In a walking machine's leg drive, this gear takes power from a steel pinion with 17 teeth of module 2.5 and turns a parallel 12 mm shaft 66.25 mm away. Take the inner face of the neighbouring bearing plate as datum: the pinion's teeth lie from 1 to 10 mm, and a 4 × 4 × 8 mm key in the shaft has its middle at 15 mm and stands 1.5 mm proud. A sprocket's hub begins at 26 mm. The gear must not creep along the shaft. It turns at about 140 rpm with 3 N·m, 6 at peak, in a dry hall, open to view. One is made a year.

A centre distance of 66.25 mm with 17 teeth leaves 36 teeth for this gear, 95 mm over the tips. At 6 N·m the tooth force is 6 / 0.045 = 133 N. On a 9 mm face that is about 16 MPa at the tooth root, so 6061 aluminium is enough and saves mass over steel.

The key lies beyond the teeth, so a 26 mm hub runs on for 10 mm. It ends 6 mm short of the sprocket. The key presses on 1.5 × 8 mm of hub: 1,000 N / 12 = 83 MPa, which the alloy bears. An M4 set screw over the key stops the gear from creeping. Six 20 mm holes lighten the web and leave 6 mm between them and nearly 6 mm under the teeth. The blank is turned and reamed from bar, then hobbed and broached.

CAD program (CadQuery, mm):

```python
"""Toothed wheel. Lightened by six holes, and keyed to its shaft.

z = 0 is the teeth's face toward the bearing plate, 1 mm from the datum; the hub points away from the plate, along +z.
"""

import math
import cadquery as cq

SPUR_MODULE = 2.5
SPUR_TEETH = 36
SPUR_WIDTH = 9
SPUR_HUB = 10
BACKLASH = 0.15
SPUR_HUB_D, SPUR_HOLES, SPUR_HOLE_D, SPUR_HOLE_R = 26, 6, 20, 26
CRANKSHAFT_D = 12
KEY = 4
KEY_IN_HUB = 1.8
HUB_KEYWAY = KEY + 0.05  # D10


def polar(radius, angle):
    return (radius * math.cos(math.radians(angle)), radius * math.sin(math.radians(angle)))


def involute_outline(module, teeth, first_tooth):
    """A 20 degree spur gear with its backlash; first_tooth is an angle."""
    pitch = module * teeth / 2
    base, root, tip = pitch * math.cos(math.radians(20)), pitch - 1.25 * module, pitch + module

    def half(radius):
        involute = lambda angle: math.tan(angle) - angle
        return math.degrees((math.pi * module / 2 - BACKLASH) / (2 * pitch) + involute(math.radians(20)) - involute(math.acos(min(base / radius, 1))))

    radii = [max(base, root) + (tip - max(base, root)) * (k / 4) ** 1.5 for k in range(5)]
    outline = cq.Workplane("XY").moveTo(*polar(root, first_tooth - half(root)))
    for k in range(teeth):
        middle, after = first_tooth + 360 * k / teeth, first_tooth + 360 * (k + 1) / teeth
        rising, falling = [[polar(r, middle + side * half(r)) for r in radii] for side in (-1, 1)]
        falling.reverse()
        if root < base:
            outline = outline.lineTo(*rising[0])
        outline = (
            outline.spline(rising[1:], includeCurrent=True)
            .threePointArc(polar(tip, middle), falling[0])
            .spline(falling[1:], includeCurrent=True)
        )
        if root < base:
            outline = outline.lineTo(*polar(root, middle + half(root)))
        outline = outline.threePointArc(polar(root, (middle + after) / 2), polar(root, after - half(root)))
    return outline.close()


def keyed_bore(length):
    """The bore for the 12 mm shaft, with its keyway toward +x."""
    keyway = cq.Workplane("XY").box(CRANKSHAFT_D / 2 + KEY_IN_HUB, HUB_KEYWAY, length, centered=(False, True, False))
    return cq.Workplane("XY").circle(CRANKSHAFT_D / 2).extrude(length).union(keyway)


def radial_hole(z, d=4, length=40):
    """The cutter for a set screw's hole, from the z axis along x."""
    return cq.Workplane("YZ", origin=(0, 0, z)).circle(d / 2).extrude(length)


wheel = (
    involute_outline(SPUR_MODULE, SPUR_TEETH, 180 / SPUR_TEETH)
    .polarArray(SPUR_HOLE_R, 180 / SPUR_HOLES, 360, SPUR_HOLES)
    .circle(SPUR_HOLE_D / 2)
    .extrude(SPUR_WIDTH)
    .union(cq.Workplane("XY").circle(SPUR_HUB_D / 2).extrude(SPUR_WIDTH + SPUR_HUB))
    .cut(keyed_bore(SPUR_WIDTH + SPUR_HUB))
    .cut(radial_hole(SPUR_WIDTH + SPUR_HUB / 2))
)

result = wheel
```
